Three M8 bolts hold a stainless nose cap on an aluminium pressure hull that works in sea water, each passing from a lug on the cap to a lug on the hull. The lug faces stand 28 mm apart, give or take the welding, and are 18 mm wide; the bolt's axis runs 9 mm from the surface of the cap. A spacer is needed in each gap, 15 a year, that carries up to 5 kN of bolt force, keeps the two metals electrically apart, and serves as the abutment when an M12 screw in the cap's lug, put in for the bolt, jacks the cap off.

The spacer must insulate and bear load, which rules out metal and soft plastics. Phenolic laminate rod does both, and is turned, drilled and parted in one go.

The outside is 16 mm. That leaves 1 mm to the cap and 1 mm to each side of the lug. The bore is 8.5 mm, so the bolt keeps the sleeve central with 0.25 mm all round. It must also be small enough for the M12 screw to press on the end face instead of entering. The screw's flat end is at most 9.8 mm across, within the thread's root, so the bore keeps sharp edges at both ends. Chamfers of 0.5 mm would open its mouth to 9.5 mm and leave 4.5 mm², where 1 kN of jacking makes 220 MPa and crushes the laminate. With the mouth at 8.5 mm, a screw with its end faced flat to 9.8 mm has 18.7 mm² to press on, and 1 kN makes 54 MPa.

The face at the cap's lug bears least, because the M12 hole lies behind it. With the outside's 0.5 mm chamfer 64 mm² are left there, and 5 kN makes 79 MPa, which the laminate stands. The length is 28 mm nominal. The second face is cut to suit each measured gap, because a sleeve that is too long would keep the cap off its seat.

CAD program (FreeCAD, mm):

```python
"""Lug sleeve."""

import FreeCAD as App
import Part
from FreeCAD import Vector

EDGE = 0.5  # broken edges
CAP_LUG_REAR = -3
TUBE_LUG_FRONT = 25
LUG_SLEEVE_D, LUG_SLEEVE_BORE, LUG_SLEEVE_L = 16, 8.5, TUBE_LUG_FRONT - CAP_LUG_REAR  # faced to suit the welded lugs, so that the cap seats on its shoulder

outside = LUG_SLEEVE_D
bore = LUG_SLEEVE_BORE
length = LUG_SLEEVE_L

sleeve = Part.makeCylinder(outside / 2, length)
rims = [e for e in sleeve.Edges if isinstance(e.Curve, Part.Circle)]
sleeve = sleeve.makeChamfer(EDGE, rims)

# Its ends stay sharp, so that the jacking screw has a face to press on.
sleeve = sleeve.cut(Part.makeCylinder(bore / 2, length))

result = sleeve
Part.show(result)
```
